This part carries the tail of a model helicopter, 10,000 a year. All positions are measured rearward from the mouth of the chassis socket, a split clamp for 22 mm that reaches 48 mm forward. The tail case has a like socket from 488 to 510.5 mm, with two 3.9 mm pegs pointing inward from the sides at 497 mm. A toothed drive belt runs inside from end to end and twists by a quarter turn within a 16 mm circle; it is tensioned by sliding the part up to 2 mm in the chassis. The tail rotor pushes sideways with 5.5 N at 539 mm, and a hard landing adds 20 N there.

Both sockets ask for 22 mm and the belt has to pass inside, so this is a tube. Drawn 6061-T6 with a 0.6 mm wall weighs about 60 g at 556 mm. Its 20.8 mm bore leaves more than 2 mm round the twisting belt.

The worst section is at the chassis socket. If a landing's 20 N acts the same way as the rotor's 5.5 N, they give 25.5 N x 539 mm = 13.7 N m; over a section modulus of 210 mm³ that is 65 MPa, far below the alloy's yield. The rotor's thrust alone bends the tail by about 2 mm, so no braces are needed.

The front end stops 2 mm short of the socket's end, which is the room for tensioning. One 4 mm hole is drilled straight through, 13 mm from the rear end. The pegs in it fix the tail's angle and its place along the tube.

The part in FreeCAD (millimetres):

```python
"""Boom. The origin is the middle of its rear end, 510 mm behind the chassis socket's mouth; X points forward, Y left.

BOOM_X and BOOM_PEG_X count from the rotor mast, which stands 126 mm ahead of that mouth."""

import FreeCAD as App
import Part
from FreeCAD import Vector

X = Vector(1, 0, 0)
Y = Vector(0, 1, 0)
BOOM_D = 22
BOOM_WALL = 0.6
BOOM_X = (-636, -80)
BOOM_PEG_X = -623
BOOM_PEG_D = 4


def through(at, way, d, length=200):
    return Part.makeCylinder(d / 2, length, at - way * (length / 2), way)


boom = Part.makeCylinder(BOOM_D / 2, BOOM_X[1] - BOOM_X[0], Vector(0, 0, 0), X)
boom = boom.cut(through(Vector(0, 0, 0), X, BOOM_D - 2 * BOOM_WALL, 1200))
boom = boom.cut(through(Vector(BOOM_PEG_X - BOOM_X[0], 0, 0), Y, BOOM_PEG_D))

result = boom
Part.show(result)
```
